Purpose: to pass a holding brake's torque from its friction disc to a servo motor's shaft, while the disc slides freely along it.

- Disc: square opening of 18.12 mm with 1.56 mm corner radii; 2.6 mm thick there. It is dropped on from the rear by hand and moves 0.15 mm.
- The disc's near face at the opening lies 0.05 mm behind the shaft's shoulder.
- Shaft: 9.94 mm seat with a flat 4.37 mm from the axis, in front of which stands an 11.8 mm shoulder.
- A bearing's face lies 4.9 mm behind that shoulder and must not be touched.
- Torque 0.58 N m, either way; free play on the disc about 1°.
- Up to 110 °C, dry, no lubricant near the disc.
- 20,000 a year.

A square outside, a flatted bore and no undercut: a press can form all of it in one stroke, so at 20,000 a year the hub is sintered steel and needs no broaching or milling.

The square is 18 mm with 1.5 mm corners. Its 0.12 mm of play in the disc gives 0.9° from side to side. At 4.5 mm long, the hub leaves 0.4 mm to the bearing, and its full square covers the disc's whole 2.6 mm while the brake holds.

The rear 0.6 mm is chamfered at 45° so that the disc finds its way on. A narrow land beside the chamfer spares the punch a feather edge.

The bore is 10 mm with a flat at 4.4 mm. It slides on the shaft with 0.06 mm of play and is bonded against the shoulder; the flat carries the torque. The full square leaves 4 mm of wall at its thinnest.

The model, in CadQuery:

```python
"""Brake hub. Its rear end is chamfered to find the disc; a land beside the chamfer spares the punch."""

import cadquery as cq

HUB_SQUARE = 18
HUB_CORNER_R = 1.5
HUB_L = 4.5
HUB_BORE = 10
HUB_FLAT = 4.4
HUB_LEAD = 0.6


def hub_square(play=0.0):
    return (
        cq.Sketch()
        .rect(HUB_SQUARE + play, HUB_SQUARE + play)
        .vertices()
        .fillet(HUB_CORNER_R + play / 2)
        .reset()
    )


def hub_bore():
    return (
        cq.Sketch()
        .circle(HUB_BORE / 2)
        .push([(-HUB_FLAT - HUB_BORE / 2, 0)])
        .rect(HUB_BORE, HUB_BORE, mode="s")
        .reset()
    )


body = cq.Workplane("XY").placeSketch(hub_square()).extrude(HUB_L - HUB_LEAD)
lead = (
    cq.Workplane("XY", origin=(0, 0, HUB_L - HUB_LEAD))
    .placeSketch(hub_square(-0.3))
    .extrude(HUB_LEAD, taper=45)
)
bore = cq.Workplane("XY").placeSketch(hub_bore()).extrude(HUB_L)

result = body.union(lead).cut(bore)
```
